The upper stem turns the disc of a DN100 water valve and carries half its pressure load. Heights are in mm above the bore's centre.

- Disc: 14 mm square socket with 1.3 mm corner radii, from 28 to 48.5. A separate lower stem ends at 25.
- Bushes: 18 mm bore, 20 long, centred at 65.5 and 154. The upper one is also the sealing bore for a 14.5 x 2 O-ring.
- Thrust washer: 18 mm bore, underside at 165.7, fixed in the neck. It must stop the stem from being pushed out.
- Actuator: 14 mm square socket, starting at the valve's top face at 173 and 16.5 deep.

At 16 bar the disc puts 6.3 kN sideways on the stem. Torque reaches 73 N m when someone pulls hard on the handwheel. The lower end is in water at 0 to 90 °C, the upper end in condensing air. We build 5,000 valves a year, with one stem each.

Bending decides the material. The disc's 6.3 kN acts 17 mm from the middle of the lower bush: 107 N m, or about 250 MPa where the square leaves the disc. Annealed 304 stainless yields at about 210 MPa and would bend. Tempered 420 yields at about 600 MPa and also resists the water.

Torque adds less. Taking only the 13.94 mm circle inside the square, 73 N m gives 137 MPa.

The stem is turned to 17.92 mm and a square is milled at each end, 13.94 mm across flats. The round bar trims the squares' corners, so they clear the rounded corners of the disc's socket. The top stands 15 mm above the valve, 1.5 mm short of the actuator's socket floor.

The O-ring groove is 14.8 mm across, which squeezes the 2 mm cord by 20 per cent in the bush. Just under the thrust washer is a groove for a circlip. It holds the stem against 1.6 MPa on 18 mm, about 400 N.

The model, in build123d:

```python
"""Upper stem."""

from math import radians, tan
from build123d import *

TOP = 173
SQUARE = 14
STEM_OUT = 15
STEM_SQUARE = SQUARE - 0.06
STEM_SEAL = (14.8, 2.7)
STEM_D = 18
STEM_PLAY = 0.08
SOCKET_Z = 28
GLAND_Z = 164.5
STEM_EDGE = 1
STEM_SEAL_Z = 154
CLIP_SLOT = 1.3
STEM_GROOVE = 17
HUB_Z = 48.5
STEM_SHOULDER = HUB_Z + 0.2
CUT = Mode.SUBTRACT


def rounds(d, z0, z1, at=((0, 0),), taper=0, mode=Mode.ADD, plane=Plane.XY):
    """Round bosses or holes, d across at z0, that run to z1 and narrow by the taper."""
    h = abs(z1 - z0)
    base = Plane((0, 0, z0), x_dir=(1, 0, 0), z_dir=(0, 0, z1 - z0))
    one = Solid.make_cone(d / 2, d / 2 - h * tan(radians(taper)), h, base) if taper else Solid.make_cylinder(d / 2, h, base)
    add([plane * Pos(*p) * one for p in at], mode=mode)


def prism(sketch, z0, z1, taper=0, mode=Mode.ADD, plane=Plane.XY):
    """The sketch at z0, drawn to z1 and narrowing by the taper."""
    solid = Solid.extrude(Pos(0, 0, z0) * sketch.face(), (0, 0, z1 - z0))
    if taper:
        solid = solid.draft([f for f in solid.faces() if abs(f.normal_at().Z) < 0.5], Plane((0, 0, z0), z_dir=(0, 0, z1 - z0)), taper)
    add(plane * solid, mode=mode)


def groove(d, z, width):
    add(Pos(0, 0, z) * ring(d, d + 6, width), mode=CUT)


def flats(across, along=None):
    """What a cutter takes off a shaft to leave a square, or two flats."""
    with BuildSketch() as s:
        Rectangle(40, 40)
        Rectangle(along or across, across, mode=CUT)
    return s.sketch


def ring(bore, outside, length):
    with BuildPart() as p:
        rounds(outside, 0, length)
        if bore:
            rounds(bore, 0, length, mode=CUT)
    return p.part


with BuildPart() as p:
    rounds(STEM_D - STEM_PLAY, SOCKET_Z, TOP + STEM_OUT)
    chamfer(p.edges().filter_by(GeomType.CIRCLE), STEM_EDGE)
    groove(STEM_SEAL[0], STEM_SEAL_Z - STEM_SEAL[1] / 2, STEM_SEAL[1])
    groove(STEM_GROOVE, GLAND_Z, CLIP_SLOT)  # DIN 471
    prism(flats(STEM_SQUARE), SOCKET_Z, STEM_SHOULDER, mode=CUT)
    prism(flats(STEM_SQUARE), TOP - 1, TOP + STEM_OUT, mode=CUT)

result = p.part
```
